A sheet-steel cabinet has a door, a lid and side panels that lie flush in their openings. One common small part is wanted wherever such a sheet needs a stop or a rest behind it.

- Sheets are 2 mm thick, with 1.5 mm gaps at the openings.
- At most edges it is fixed behind one sheet and reaches past the edge behind the other.
- Tightest place: only 6 mm of wall lies between an opening's upper edge and a frame tube.
- Beside frame posts and beams it joins the tube along one edge. On the lowest beams only 26 mm of that edge meets the tube.
- On the side panels it also serves as a foot. The floor lies 11.5 mm below the panel's lower edge, and two feet carry about 85 N.
- Worst load: 50 N on the free edge.
- Indoors, coated with the cabinet.
- 34 per cabinet, 10,200 a year.

With 34 places in a cabinet, one shape that fits all of them is worth more than a best shape for each. It is a plain rectangle of 60 × 26 mm, laser cut from the same 2 mm DC01 as the skins, so it nests in their offcuts and welds to them easily.

The 26 mm width can be shared out as each place needs: for example 13 mm to either side of an opening's edge, or 5 mm of lap where only 6 mm of wall is free. As a panel's foot it reaches down 11.5 mm and still has 14.5 mm for the weld.

The 60 mm length gives a long weld. The worst place is on the lowest beams, where only 26 mm of it meets the tube: the section there is 26 × 2² / 6 = 17.3 mm³. With 50 N on the edge, 26 mm out from the tube, the stress is 1,300 / 17.3 = 75 MPa, about half of the 140 MPa at which the softest DC01 yields.

All corners are rounded by 3 mm. There are no holes and no front or back, so either face may go outward.

The part in build123d (millimetres):

```python
"""Tab. Welded behind a side panel it stands on the floor, inside the wall; on wall or frame it is that panel's stop; under the top skin it carries door or lid."""

from build123d import *

UP = Vector(0, 0, 1)


def section(points, plane=Plane.XY):
    """A closed outline; a third number rounds that corner."""
    with BuildSketch(plane) as outline:
        corners = [p[:2] for p in points]
        area = sum(a[0] * b[1] - b[0] * a[1] for a, b in zip(corners, corners[1:] + corners[:1]))
        Polygon(*(corners if area > 0 else corners[::-1]), align=None)
        for p in points:
            if len(p) > 2:
                fillet(outline.vertices().sort_by_distance((p[0], p[1], 0))[0], p[2])
    return outline.sketch


SHEET = 2


def opening(u0, u1, v0, v1, inset=0, r=2):
    return section([(u0 + inset, v0 + inset, r), (u1 - inset, v0 + inset, r), (u1 - inset, v1 - inset, r), (u0 + inset, v1 - inset, r)])


def around(at, size):
    return at[0] - size[0] / 2, at[0] + size[0] / 2, at[1] - size[1] / 2, at[1] + size[1] / 2


TAB = (60, 26)


def tab_blank():
    return opening(*around((0, 0), TAB), r=3)


blank = tab_blank()
thickness = SHEET

with BuildPart() as piece:
    extrude(blank, thickness, dir=UP)

result = piece.part
```
